This gear turns a robot's wheel leg about an upright axis by ±95°. It sits on the leg's top plate. Datum: that plate's top, on the axis.

- Pinion: module 2, 25 teeth, 110 mm from the axis, z = 1 to 20. Peak torque on the gear 90 N m.
- The plate has a 40 mm centring bore and eight M5 threads on a 105 circle, evenly spaced, the first at 22.5°.
- A bearing, 120 outside and 15 high, sits with its top at z = 23. Its outer ring turns with the gear, held by those eight screws; its inner ring, up to 83.8 across, stands still.
- A tube of 25 mm is pressed in on the axis.
- A seal needs a round seat of 136 above the teeth.
- Two 7 mm cables come in under the gear to the axis, at 45° on half the legs and at 135° on the others. One gear must serve both.
- Mud and water. Keep it light.
- 200 a year.

110 mm between centres with 25 teeth of module 2 leaves 85 teeth, 174 mm over the tips. The peak tooth force is 90 / 0.085 = 1,059 N. Over 19 mm of shared width that bends a tooth with about 64 MPa, so 7075-T6 is strong enough and far lighter than steel. It is turned, drilled, pocketed and hobbed, then anodised.

The bearing sits in a 120 mm recess with its floor at z = 8. Inside a 90 mm circle that floor is 1 mm deeper, so the still inner ring can't rub.

A ring pocket from below, 128 to 156 across and 16 deep, saves 0.28 kg. It leaves 4.5 mm under the teeth and a 4 mm web above.

The centring ring stands 2.5 mm into the plate. It is cut through 16 mm wide at both 45° and 135° for the cables. The model has one tooth midway between those cuts, but the hobbing needs no timing to them: on either hand the pinion turns to meet the teeth.

The model, in CadQuery:

```python
"""Steering gear."""

import math
import cadquery as cq

CLEAR = {3: 3.4, 4: 4.5, 5: 5.5, 6: 6.6, 8: 9}  # clearance holes
MODULE = 2
GEAR_TEETH = 85
BACKLASH = 0.1
GEAR_W, GEAR_H, GEAR_HUB_D, GEAR_PILOT_D = 20, 23, 136, 40
GEAR_PHASE = 90 + 180 / GEAR_TEETH  # of a gap: a tooth is drawn on +y, midway between the cable cuts
RING_OD = 120
RING_H = 15
RING_PCD, RING_SCREWS = 105, 8
STEER_TUBE_D = 25
WAY_ANGLE = 135
WAY_W = 16
GEAR_PILOT_H, GEAR_POCKET, GEAR_POCKET_H = 2.5, (128, 156), 16
GEAR_OUTLINE = [
    (GEAR_PILOT_D / 2 - 4, -GEAR_PILOT_H), (GEAR_PILOT_D / 2 - 0.02, -GEAR_PILOT_H, 0.5), (GEAR_PILOT_D / 2 - 0.02, 0), (MODULE * (GEAR_TEETH + 2) / 2, 0), (MODULE * (GEAR_TEETH + 2) / 2, GEAR_W),
    (GEAR_HUB_D / 2, GEAR_W), (GEAR_HUB_D / 2, GEAR_H, 0.5), (RING_OD / 2, GEAR_H, 0.8), (RING_OD / 2, GEAR_H - RING_H), (45, GEAR_H - RING_H), (45, GEAR_H - RING_H - 1),
    (STEER_TUBE_D / 2, GEAR_H - RING_H - 1, 0.5), (STEER_TUBE_D / 2, 0), (GEAR_PILOT_D / 2 - 4, 0)]


def chamfered(outline):
    """The outline's points, with two in place of each corner that has a chamfer."""
    points = []
    for k, (r, z, *size) in enumerate(outline):
        neighbours = (outline[k - 1], outline[(k + 1) % len(outline)]) if size else ()
        points += [(r + (n[0] - r) * (f := size[0] / math.dist((r, z), n[:2])), z + (n[1] - z) * f) for n in neighbours] or [(r, z)]
    return points


def flank_point(count, module, r, side):
    """A point on a flank of the gap about +x between two involute teeth of 20 degrees."""
    pitch = module * count / 2
    involute = lambda r: math.tan(a := math.acos(pitch * math.cos(math.radians(20)) / r)) - a
    half = (math.pi * module / 2 + BACKLASH) / (2 * pitch) + involute(r) - involute(pitch)
    return r * math.cos(half), side * r * math.sin(half)


def gap_radii(count, module):
    """Where a gap's floor lies, and a little past the teeth's tips."""
    pitch = module * count / 2
    return pitch - 1.25 * module, pitch + module + 0.2


def tooth_gap(count, module=MODULE):
    root, tip = gap_radii(count, module)
    middle = (root + tip) / 2
    flank = lambda r, side: flank_point(count, module, r, side)
    return (
        cq.Workplane("XY")
        .moveTo(*flank(root, -1))
        .threePointArc(flank(middle, -1), flank(tip, -1))
        .lineTo(*flank(tip, 1))
        .threePointArc(flank(middle, 1), flank(root, 1))
        .close()
    )


part = cq.Workplane("XZ").polyline(chamfered(GEAR_OUTLINE)).close().revolve(360, (0, 0), (0, 1))

gap = tooth_gap(GEAR_TEETH).extrude(GEAR_W).val()
gaps = (
    cq.Workplane("XY")
    .polarArray(0, GEAR_PHASE, 360, GEAR_TEETH)
    .eachpoint(lambda location: gap.moved(location))
)
part = part.cut(gaps)

ring_holes = (
    cq.Workplane("XY")
    .polarArray(RING_PCD / 2, 180 / RING_SCREWS, 360, RING_SCREWS)
    .circle(CLEAR[5] / 2)
    .extrude(GEAR_H)
)
part = part.cut(ring_holes)

pocket = cq.Workplane("XY").circle(GEAR_POCKET[1] / 2).circle(GEAR_POCKET[0] / 2).extrude(GEAR_POCKET_H)
part = part.cut(pocket)

for angle in (WAY_ANGLE, 180 - WAY_ANGLE):  # the hub leads' way through the pilot, on either hand
    way = (
        cq.Workplane("XY", origin=(0, 0, -GEAR_PILOT_H))
        .box(GEAR_PILOT_D, WAY_W, GEAR_PILOT_H, centered=(False, True, False))
        .rotate((0, 0, 0), (0, 0, 1), angle)
    )
    part = part.cut(way)

result = part
```
